A square steel tube, 25 mm wide, crosses a round PVC float of 250 mm outside diameter at right angles. Design the seat between them. The tube's flat underside lies 128 mm above the float's axis, and an M8 stud rises through float, seat and tube on the centreline, with a nut on top that clamps all three. Each joint passes up to 500 N between float and tube, in full sun and splash. The yearly need is 175.

A flat tube on a round pipe would bear along a line, so this piece is flat on top and hollowed to a 125 mm radius below. The given heights leave 3 mm over the crown.

It is 64 mm wide across the float, where the hollow lets it thicken to 6.4 mm at the edges. Under the 25 mm tube, less its rounded corners, that gives about 1,280 mm² of bearing after the stud hole, so 500 N presses with 0.4 MPa. Along the float it is 36 mm long, which leaves 5.5 mm beyond each side of the tube. The stud hole is 9 mm.

At 175 a year no mould pays, so it is printed in ASA, which stands sunlight. The section is the same from end to end; printed standing on its end, the hollow needs no support. It is printed solid, because it is clamped.

The part in build123d (millimetres):

```python
"""Saddle. The origin is on the float's axis, under the stud; y is up and z runs along the float, so here STARBOARD points up."""

import math
from build123d import *

AFT = (1, 0, 0)
STARBOARD = (0, 1, 0)
UP = (0, 0, 1)
CUT = Mode.SUBTRACT
CLEAR = {3: 3.4, 4: 4.5, 5: 5.5, 6: 6.6, 8: 9}  # ISO 273, medium
FLOAT_D = 250
FLOAT_R = FLOAT_D / 2
HULL_TIP = 3
SADDLE_L, SADDLE_W, SADDLE_T = 36, 64, 3


def at(origin, z=UP, x=None):
    """A place whose z points the given way."""
    return Plane(origin, x_dir=x or (AFT if abs(z[0]) < 1e-9 else STARBOARD if abs(z[1]) < 1e-9 else UP), z_dir=z).location


def boss(d, length, origin=(0, 0, 0), way=UP, mode=Mode.ADD):
    with Locations(at(origin, way)):
        Cylinder(d / 2, length, align=(Align.CENTER, Align.CENTER, Align.MIN), mode=mode)


def seat_on_float(width, top):
    """A flat top, so high over the float's axis, on the float's round."""
    with BuildSketch() as seat:
        with Locations((0, top)):
            Rectangle(width, top - math.sqrt(FLOAT_R**2 - (width / 2 - HULL_TIP) ** 2), align=(Align.CENTER, Align.MAX))
        Circle(FLOAT_R, mode=CUT)
    return seat.sketch


with BuildPart() as saddle:
    extrude(seat_on_float(SADDLE_W, FLOAT_R + SADDLE_T), SADDLE_L / 2, both=True)
    boss(CLEAR[8], FLOAT_D, way=STARBOARD, mode=CUT)

result = saddle.part
```
